A grinding spindle's belt pulley turns at 14,000 rpm. A folded sheet shroud encloses it from below, but its front end is open and needs closing, so that nobody can reach the pulley or belt.

Positions in mm from the spindle's axis, across and up:
- Inside corners of the shroud: (-107, 81), (-43, -67), (48, -67) and (58, 81). Its bends have an inside radius of 2. The belt guard closes what lies above.
- In the plane of this end turns the pulley's hub, 42 across. The pulley's rim, 58 across, lies behind it.
- The wheelhead's end cap, 112 across, stands 5 in front.
- For service the wheelhead is lifted 14 off its dowels and drawn forward with the pulley still on. The shroud stays in place.
- Oil mist and grinding dust; no load.
- 30 a year.

The difficulty is the opening: it must let the pulley out and keep fingers from it. The rim is 58 mm across and leaves 14 mm higher than it runs. So the opening is an upright slot, 62 mm wide and 76 mm high, with 2 mm of clearance round the rim in both positions. A round 62 mm hole would catch the pulley once the head is lifted.

While the spindle runs, the slot is much larger than the 42 mm hub. But its top is only 45 mm from the axis, and the end cap in front covers 56 mm all round. A finger would have to get in through the 5 mm gap between them.

The rest is a flat plate of 2 mm DC01, laser-cut to the shroud's inside. Corners of 2.5 mm clear its bends. It is welded in and painted with the shroud, so there are no screws to come loose near the belt.

The model, in CadQuery:

```python
"""Shroud end. z is up and the front faces -y; the spindle's axis runs along y at x = 0, z = CENTRE_Z."""

import cadquery as cq

Z = cq.Vector(0, 0, 1)
CENTRE_Z = 1105
DOWEL_LIFT = 14
WHEEL_PULLEY_D = 58
WHEEL_GUARD_Y = (1160, 1255)
SHROUD, SHROUD_Y = [(-175, 1184), (-108, 1184), (-44, 1036), (50, 1036), (60, 1184), (213, 1184)], (1167, WHEEL_GUARD_Y[1])
SHEET = 2


def shifted(line, by):
    """An open line of corners moved to its left."""
    ways = [cq.Vector(b[0] - a[0], b[1] - a[1], 0).normalized() for a, b in zip(line, line[1:])]
    moved = []
    for p, a, b in zip(line, [ways[0], *ways], [*ways, ways[-1]]):
        step = Z.cross(a + b) * (by / (1 + a.dot(b)))
        moved.append((p[0] + step.x, p[1] + step.y))
    return moved


y, inside = (SHROUD_Y[0], SHROUD_Y[0] + SHEET), shifted(SHROUD, SHEET)
end = (
    cq.Workplane("XZ", origin=(0, y[1], 0))
    .polyline(inside[1:-1])
    .close()
    .extrude(SHEET)
    .edges("|Y")
    .fillet(SHEET + 0.5)
)

# the pulley passes as the wheelhead is lifted off its dowels
pulley_slot = (
    cq.Workplane("XZ", origin=(0, y[1], 0))
    .center(0, CENTRE_Z + DOWEL_LIFT / 2)
    .slot2D(DOWEL_LIFT + WHEEL_PULLEY_D + 4, WHEEL_PULLEY_D + 4, 90)
    .extrude(SHEET)
)

result = end.cut(pulley_slot)
```
